- Right side member of a spraying drone's frame, seen from the front. Datum: its centre; x outward, y aft, z up.
- Corner plates clamp it above and below, 40 mm apart, with M4 bolts at x 0, y ±123, ±167 and ±213. Each bolt has a 7 mm spacer, let in from above.
- Cross beams butt on its inner face at y ±190.
- Cables pass through 24 mm collars in the top at y ±190. Those to the motors leave by 22 mm bushes in the outer face at y −175 and +141, z 0.
- Inner face, 4 mm blind rivets at (y, z): (−141, −10), (−97, 10), (8, −10), (52, 10).
- Outer face, M4 screws driven from inside into arm rests: (−21.4, 10.7), (−12.8, −10.7), (65, 11), (71.6, −11).
- Worst load: 111 N of rotor lift, 388 mm from the loaded middle.
- Spray and wash water get in.
- 300 a year.

The rail must be a beam and a cable duct at once, so I use box tube. The plates fix its height at 40 mm. A width of 30 mm with 1.5 mm walls leaves 27 mm inside, enough for the 24 mm collars.

Bending is 111 × 388 = 43 N m. The section modulus is about 2,300 mm³, so the stress is 19 MPa, low for 6063-T6 even with the side holes.

It is sawn to 460 mm, drilled in a jig and anodised. Each frame bolt has a 7.1 mm hole above and a 4.5 mm hole below: the spacer passes the top wall and stands on the bottom one, so tightening can't crush the tube. The arm-rest screws have 4.5 mm holes in the outer wall and 8.5 mm holes opposite, which let head and key through. Two 5 mm holes in the floor, at y ±105, drain it.

The model, in CadQuery:

```python
"""Right rail."""

import math
import cadquery as cq

DECK_Z = 480  # middle of the frame, and the level of the open arms
HINGE_X, HINGE_Y = 220, 180  # where an open arm's axis passes its hinge pin
SPREAD = 30  # of an open arm from the x axis
FRONT = -1
REAR = 1
ROLL = {FRONT: 25, REAR: 19}  # of the hinge about the arm: front arms fold up, rear arms down
FOLD = {FRONT: 120, REAR: 107}
M4_CLEAR = 4.5
RAIL_W, RAIL_H, RAIL_WALL, RAIL_R = 30, 40, 1.5, 1
RAIL_END, BEAM_Y = 230, 190
SPACER_HOLE = 7.1
FLANGE_PCD = 46  # leg socket's bolts
TIE_Y = 123
WINDOW_Y, WINDOW_D = {FRONT: 175, REAR: 141}, 22  # arm leads leave the rail
COLLAR_HOLE = 24.5
RAIL_DRAINS, RAIL_DRAIN_D = (-105, 105), 5
GUIDE_RIVETS = [(-22, 10), (22, -10)]
RIVET_HOLE = 4.1
ACCESS_D = 8.5
PIN_OFFSET = 12  # of the pin from the arm's axis
REST_AT = {FRONT: 140, REAR: 101}  # along the arm
REST_SCREWS = 23
BATTERY_Y = -119
TANK_Y = 30
Z = cq.Vector(0, 0, 1)


def sin(angle):
    return math.sin(math.radians(angle))


def cos(angle):
    return math.cos(math.radians(angle))


def rest_screws(end):
    """Where the screws of a folded arm's rest pass the rail: y and height from the rail's middle."""
    ahead = cq.Vector(cos(SPREAD), end * sin(SPREAD), 0)
    aside = cq.Vector(sin(SPREAD), -end * cos(SPREAD), 0) * cos(ROLL[end]) - Z * (end * sin(ROLL[end]))
    pin = ahead.cross(aside)
    arm = cq.Vector(HINGE_X, end * HINGE_Y, DECK_Z)

    # the jaw of the rest is on the folded tube's axis
    hinge = cq.Location(cq.Plane(arm + aside * PIN_OFFSET, ahead, pin))
    fold = cq.Location((0, 0, 0), (0, 0, 1), FOLD[end])
    jaw = hinge * fold * hinge.inverse * cq.Location(arm + ahead * REST_AT[end])
    _, jaw_y, jaw_z = jaw.toTuple()[0]

    # the foot stands on the rail, and leans with the pin
    up = cq.Vector(0, pin.y, pin.z).normalized()
    foot_y = jaw_y + up.y * (DECK_Z - jaw_z) / up.z
    return [(foot_y + s * up.y * REST_SCREWS / 2, s * up.z * REST_SCREWS / 2) for s in (-1, 1)]


GUIDES_Y = (BATTERY_Y, TANK_Y)
RAIL_BOLTS = (TIE_Y, BEAM_Y - FLANGE_PCD / 2, BEAM_Y + FLANGE_PCD / 2)

bolts = [(0, end * y) for end in (FRONT, REAR) for y in RAIL_BOLTS]
collars = [(0, end * BEAM_Y) for end in (FRONT, REAR)]
drains = [(0, y) for y in RAIL_DRAINS]
windows = [(end * WINDOW_Y[end], 0) for end in (FRONT, REAR)]
rivets = [(y - along, up) for y in GUIDES_Y for along, up in GUIDE_RIVETS]
screws = [screw for end in (FRONT, REAR) for screw in rest_screws(end)]

top = cq.Workplane("XY", origin=(0, 0, RAIL_H / 2))
bottom = cq.Workplane("XY", origin=(0, 0, -RAIL_H / 2))
outer = cq.Workplane("YZ", origin=(RAIL_W / 2, 0, 0))
inner = cq.Workplane("YZ", origin=(-RAIL_W / 2, 0, 0))
depth = 2 * RAIL_WALL

rail = (
    cq.Workplane("XY")
    .box(RAIL_W, 2 * RAIL_END, RAIL_H)
    .edges("|Y")
    .fillet(RAIL_R)
    .cut(cq.Workplane("XY").box(RAIL_W - 2 * RAIL_WALL, 2 * RAIL_END, RAIL_H - 2 * RAIL_WALL))
)

# Through a box tube: the spacer passes the upper wall.
rail = rail.copyWorkplane(top).pushPoints(bolts).circle(SPACER_HOLE / 2).cutBlind(-depth)
rail = rail.copyWorkplane(bottom).pushPoints(bolts).circle(M4_CLEAR / 2).cutBlind(depth)

rail = rail.copyWorkplane(top).pushPoints(collars).circle(COLLAR_HOLE / 2).cutBlind(-depth)
rail = rail.copyWorkplane(outer).pushPoints(windows).circle(WINDOW_D / 2).cutBlind(-depth)
rail = rail.copyWorkplane(inner).pushPoints(rivets).circle(RIVET_HOLE / 2).cutBlind(depth)
rail = rail.copyWorkplane(bottom).pushPoints(drains).circle(RAIL_DRAIN_D / 2).cutBlind(depth)

rail = rail.copyWorkplane(outer).pushPoints(screws).circle(M4_CLEAR / 2).cutBlind(-depth)
rail = rail.copyWorkplane(inner).pushPoints(screws).circle(ACCESS_D / 2).cutBlind(depth)  # the head passes the inner wall

result = rail
```
